The front end of a robot's body needs a cover, 20 a year. It also has to close the gap beneath the overhanging deck.

Datum: frame's front face x = 0, machine's middle y = 0, lower edge of the covers z = 0.

- Deck: underside z = 413, front edge x = 92.
- Body sides: y = 675 at the deck, 748 at z = 338, 810 at z = 0; both sides alike.
- Wheel arms, steering motors and cables: keep free beyond y = ±724 up to z = 240.
- Lamp lugs under the deck at y = ±610, 40 wide, reach x = 57; underside z = 403.
- M5 threads in the frame: y = ±445 and ±552 at z = 52; y = ±500 at z = 134 and 364. The last four also hold a sensor box on the outside.
- The sensor's cable comes through at y = 0, z = 307.5, in a grommet for a 25 hole.

Rain, dust and brushing leaves are the only loads.

One sheet can do both jobs: a flat wall with a visor folded out at its top. With only weather to resist, 2 mm aluminium 5052-H32 is enough, and it folds at an inside radius of 3 without cracking. It is laser cut, bent once and powder coated.

The wall follows the body's sloping sides and is 1,530 wide at most. Below z = 245 it steps in to y = ±715 to leave the arms and cables free.

The bend lies at z = 380. From there the visor rises forward at 20°, just under the lamp lugs, and ends 5 behind the deck's front edge, so water drips off ahead of the joint. Its ends taper with the body's upper bevel.

Eight 5.5 holes match the frame's threads. Four of them share their screws with the sensor box, which saves separate fixings. The cable's 25 hole sits on the middle line.

The part in FreeCAD (millimetres):

```python
"""Front panel, drawn where it sits on the robot: x from the robot's middle, z from the ground.
The brief's datum lies at x = 823, y = 0, z = 1185."""

import math
import FreeCAD as App
import Part
from FreeCAD import Vector


def tan(degrees):
    return math.tan(math.radians(degrees))


X, Y = Vector(1, 0, 0), Vector(0, 1, 0)
SIDES = (-1, 1)
CLEAR = {3: 3.4, 4: 4.5, 5: 5.5, 6: 6.6, 8: 9, 10: 11, 12: 13.5, 16: 17.5}  # clearance holes
RAIL_TUBE = (60, 100, 4, 8)
SKIN = 2  # all covers
BEND = 1.5
FRAME_END = 823
FRAME_Z = 1187
DECK_Z, DECK_Y, VISOR_X = 1598, 675, 915
END_SCREWS = [side * y for side in SIDES for y in (445, 552)]
CABLE_HOLE = 25
CREASE, SILL_Y, SILL_Z = (748, 1523), 810, FRAME_Z - SKIN
BODY_END = FRAME_END + SKIN
SIDE_LEAN = math.degrees(math.atan2(SILL_Y - CREASE[0], CREASE[1] - SILL_Z))
ARM_NOTCH = (585, 715, 1430)  # x in the sides, y in the ends, top
VISOR_Z = 1565
NOSE_Z = (1535, 1450, 1335)
NOSE_SCREW_Z = (1549, 1319)
LINK_Y = 500


def pierce(shape, diameter, reach, seats):
    """Holes that reach both ways from each seat."""
    return shape.cut([Part.makeCylinder(diameter / 2, 2 * reach, seat - X * reach, X) for seat in seats])


def polygon_face(points):
    return Part.Face(Part.makePolygon(points + points[:1]))


def both_sides(half):
    """A closed outline from its half at +x."""
    return half + [(-x, y) for x, y in reversed(half)]


def side_y(z):
    return SILL_Y - (z - SILL_Z) * tan(SIDE_LEAN)


def bevel_y(z):
    return DECK_Y + (DECK_Z - z) * (CREASE[0] - DECK_Y) / (DECK_Z - CREASE[1])


def on_end(y, z):
    return Vector(BODY_END, y, z)


NOSE_SEATS = [on_end(side * LINK_Y, z) for side in SIDES for z in NOSE_SCREW_Z]
END_SEATS = [on_end(y, FRAME_Z + RAIL_TUBE[1] / 2) for y in END_SCREWS]


def end_outline(top):
    """(y, z) of the left half of an end panel, from its top down."""
    return [(bevel_y(top), top), CREASE, (side_y(ARM_NOTCH[2]), ARM_NOTCH[2]), ARM_NOTCH[1:], (ARM_NOTCH[1], SILL_Z)]


def make_front_panel():
    top = DECK_Z - SKIN
    reach = BODY_END + (VISOR_X - BODY_END) * (top - VISOR_Z) / (DECK_Z - VISOR_Z)
    run, rise = reach - BODY_END, top - VISOR_Z
    length = math.hypot(run, rise)
    angle = math.degrees(math.atan2(run, rise))
    radius = BEND * SKIN
    back = radius * tan(angle / 2)  # from the sharp corner to the start of the bend

    # upright sheet
    bend_z = VISOR_Z - back
    front = polygon_face([on_end(y, z) for y, z in both_sides(end_outline(bend_z))]).extrude(X * -SKIN)

    # visor
    t = back / length
    root_x, root_z = BODY_END + run * t, VISOR_Z + rise * t
    root_y = bevel_y(VISOR_Z) + (bevel_y(top) - bevel_y(VISOR_Z)) * t
    visor = polygon_face([
        Vector(root_x, root_y, root_z),
        Vector(reach, bevel_y(top), top),
        Vector(reach, -bevel_y(top), top),
        Vector(root_x, -root_y, root_z),
    ]).extrude(Vector(-rise, 0, run) * (SKIN / length))

    # bend between them
    bend = polygon_face([
        Vector(BODY_END, -root_y, bend_z),
        Vector(BODY_END, root_y, bend_z),
        Vector(BODY_END - SKIN, root_y, bend_z),
        Vector(BODY_END - SKIN, -root_y, bend_z),
    ]).revolve(Vector(BODY_END + radius, 0, bend_z), Y, angle)

    panel = front.multiFuse([bend, visor]).removeSplitter()
    panel = pierce(panel, CLEAR[5], SKIN, NOSE_SEATS + END_SEATS)
    return pierce(panel, CABLE_HOLE, SKIN, [on_end(0, sum(NOSE_Z[:2]) / 2)])


result = make_front_panel()
Part.show(result)
```
